- First thing to touch a vine post at either end of a robot of up to 210 kg; a post met off-centre should slide past. Also the place to hook a tow rope.
- Datum: the front ends of two level stays, 16 mm steel tube, 222 mm apart. They will be joined to this part for good.
- An M8 screw runs inside each stay. Its head, 13 mm across, bears on the stay's front end and must go in from the front.
- Tyres lie from 219 to 336 mm from the middle and reach to 61 mm behind the datum.
- The body's nose is 68 mm behind the datum.
- Ribbed plastic plugs close the ends of a tube.
- Tow pull: 700 N midway between the stays, up a 15° slope.
- Push against a post, anywhere along the part: 685 N, the most that the drive gives.
- Out in rain and mud; twenty a year.

A round tube has no edge to catch on a post and bends on a hand bender, so I use S355 tube, 25 × 3 mm, with plugs for its 19 mm bore. Towing bends it by 700 × 222 / 4 = 39 N m; its section modulus of 1022 mm³ makes that 38 MPa, well under the 355 of the steel.

The middle 530 mm is straight. Beyond it both ends sweep back by 22° on a 60 mm radius, so a post in front of a wheel's outer half is led outward. One that meets the straight part, up to 265 mm off-centre, doesn't slide past but stops the robot, so that need is met only at the ends. The whole bar is about 680 mm wide, just wider than the tyres. The swept tips come to 35 mm behind the stays' ends, which leaves 26 mm to the tyres.

With the same ends on a straight part of only 390 mm, the outer 66 mm of each tyre stand unguarded: a post there meets the tyre first, and one led off a tip runs into it. Longer swept ends on that short middle would lead more posts outward, but by the time they cover the tyres their tips are 64 mm back, and the tyres begin at 61.

At each stay a 16.1 mm hole in the rear wall lets the tube in as far as the bumper's middle, for welding. A 14 mm hole opposite passes the screw's head and the key.

A post at the tip, not the tow rope, sets the wall and the steel. There 685 N act 229 mm outside the stay and bend the tube by 157 N m, just where the 14 mm hole leaves a section modulus of 508 mm³. That makes 309 MPa, under the 355 of the steel but over the 235 of S235. A 1.5 mm wall keeps only 324 mm³ at the hole and comes to 485 MPa, too much for either steel.

Paint keeps the rust off the outside only. Rain gets in by the 14 mm holes and would stand in the tube, so a 6 mm hole in the underside, 25 mm from each end, drains it. Wax is sprayed inside after painting.

CAD program (build123d, mm):

```python
"""Bumper."""

import math
from functools import cache
from build123d import *

BAY_W = 196
BAY_T = 3
BUMPER_D = 25
BUMPER_WALL = 3  # S355 tube
BUMPER_STRAIGHT, BUMPER_R, BUMPER_SWEEP, BUMPER_END = 530, 60, 22, 52
BUMPER_DRAIN_D, BUMPER_DRAIN_AT = 6, 25  # from each end
STAY_D = 16
STAY_ACCESS = 14
STAY_PLAY = 0.1
BLOCK_W = 20
STAY_Y = BAY_W / 2 + BAY_T + BLOCK_W / 2
X, Z = Vector(1, 0, 0), Vector(0, 0, 1)
CUT = Mode.SUBTRACT


def bosses(points, way, d, length, mode=Mode.ADD):
    add([Solid.make_cylinder(d / 2, length, Plane(p, z_dir=way)) for p in points], mode=mode)


def holes(points, way, d, depth):
    bosses(points, way, d, depth, CUT)


def bumper_path():
    """Corners of the centre line, from one end to the other."""
    sweep_angle = math.radians(BUMPER_SWEEP)
    lead = BUMPER_R * math.tan(sweep_angle / 2)
    knee = Vector(0, BUMPER_STRAIGHT / 2 + lead)
    end = knee + Vector(-math.sin(sweep_angle), math.cos(sweep_angle)) * (lead + BUMPER_END)
    return [Vector(end.X, -end.Y), -knee, knee, end]


@cache
def make_bumper():
    with BuildPart() as bumper:
        with BuildLine() as path:
            FilletPolyline(*bumper_path(), radius=BUMPER_R)
        with BuildSketch(Plane(bumper_path()[0], z_dir=bumper_path()[1] - bumper_path()[0])):
            Circle(BUMPER_D / 2)
            Circle(BUMPER_D / 2 - BUMPER_WALL, mode=CUT)
        sweep(path=path.wire())
        holes([(0, y, 0) for y in (-STAY_Y, STAY_Y)], -X, STAY_D + STAY_PLAY, BUMPER_D)
        holes([(0, y, 0) for y in (-STAY_Y, STAY_Y)], X, STAY_ACCESS, BUMPER_D)
        ends = (bumper_path()[:2], bumper_path()[:1:-1])
        holes([tip + (knee - tip).normalized() * BUMPER_DRAIN_AT for tip, knee in ends], -Z, BUMPER_DRAIN_D, BUMPER_D)  # drains
    return bumper.part


result = make_bumper()
```
